Hinge pin for one jaw of a small air gripper; 40,000 are needed a year.
- The jaw, hardened steel with a 3.0 mm bore, swings 21.6° on it up to 120 times a minute.
- Aluminium cheeks on both sides have 3.0 mm holes. Their inner faces are 8 mm apart and their outer faces 23.6 mm, centred on the jaw.
- The jaw loads it with up to 80 N across its axis.
- An M3 set screw with a flat point meets it at right angles in one cheek, 7.5 mm from the middle.
- It must not turn or creep out, must not stand proud of the cheeks, and must come out again for service.

Wear decides this pin, since the load is small: 80 × 8/8 = 80 N mm, which is 31 MPa in bending at 2.97 mm. I turn it from drawn 100Cr6, harden it and grind it centreless, so that the jaw runs on a hard, round surface. It is 0.03 mm under the holes and slides in by hand.

At 23.2 mm long it ends 0.2 mm below each outer face. Chamfers of 0.3 mm lead it through the jaw.

A neck 2.2 mm in diameter and 3.2 mm wide takes the set screw's point. The screw then holds the pin by form as well as by friction, and any burr it raises lies below the running diameter, so the pin still pulls out. The neck runs from 5.9 to 9.1 mm off the middle, wholly inside the cheek and clear of the jaw.

The part in build123d (millimetres):

```python
"""Pivot pin."""

from build123d import *

LEAD_IN = 0.3
PIVOT_D = 3
SET_SCREW_Y = 7.5
PIVOT_PIN_D, PIVOT_PIN_L = PIVOT_D - 0.03, 23.2
PIN_NECK_D, PIN_NECK_W = 2.2, 3.2  # the set screw's point stands in it, so the pin is held by form


def ring(outer, bore, length):
    with BuildPart() as piece:
        with BuildSketch():
            Circle(outer / 2)
            Circle(bore / 2, mode=Mode.SUBTRACT)
        extrude(amount=length)
    return piece.part


with BuildPart() as pin:
    Cylinder(PIVOT_PIN_D / 2, PIVOT_PIN_L)
    chamfer(pin.edges().filter_by(GeomType.CIRCLE), LEAD_IN)
    with Locations((0, 0, SET_SCREW_Y - PIN_NECK_W / 2)):
        add(ring(PIVOT_D, PIN_NECK_D, PIN_NECK_W), mode=Mode.SUBTRACT)

result = pin.part
```
